This part closes the rear end of a sheet hood on top of a bench machine. The hood is an arch of 2 mm aluminium 5052, 320 mm wide and 84 mm high outside, with upper corners of 32 mm outside radius. At the foot its sides turn in to 25 mm flanges, with bends of 4 mm outside radius. Its end is cut square. The arch stands on a flat lid that runs on 140 mm behind that end.

Nothing is mounted on the part and no cable passes it. It has to keep fingers and dust out, and to stand a hand leaning on its middle with 50 N. Hood and closure are painted together and should look like one body, without a visible step. It lives in a clean laboratory at room temperature. Sixty a year.

I make it a plain flat plate with the arch's outside contour: 320 × 84 mm, upper corners 32 mm, lower corners 4 mm. A square lower corner would stand up to 1.7 mm proud of the arch's 4 mm bend, which is a visible step. It covers the arch's end rather than fitting inside it, so the seam can be welded from outside and ground flush before painting. Aluminium 5052-H32 matches the hood and welds to it. The blank is laser cut, with no bends and no holes, since nothing passes through.

Thickness is the one real choice. Treat the plate as a strip held only at its two ends, which is worse than the truth: 50 N in the middle bends 3 mm sheet by 2.6 mm, and 2 mm sheet by 8.7 mm. I take 3 mm. The stress is then about 32 MPa (4,000 N mm / 126 mm³).

The part in OpenSCAD (millimetres):

```openscad
// Hood back.

$fn = 96;

CORNER_R = 32;
FOOT_R = 4;  // outside radius of the arch's bends at the foot
PANEL = 3;
FASCIA_W = 320;
HOOD_H = 84;

// Plate outline, with all four corners rounded as the arch's are.
module end_plate(width, height) {
    hull() {
        for (side = [-1, 1])
            translate([side * (width / 2 - FOOT_R), FOOT_R])
                circle(r = FOOT_R);
        for (side = [-1, 1])
            translate([side * (width / 2 - CORNER_R), height - CORNER_R])
                circle(r = CORNER_R);
    }
}

translate([0, PANEL, 0])
    rotate([90, 0, 0])
        linear_extrude(height = PANEL)
            end_plate(FASCIA_W, HOOD_H);
```
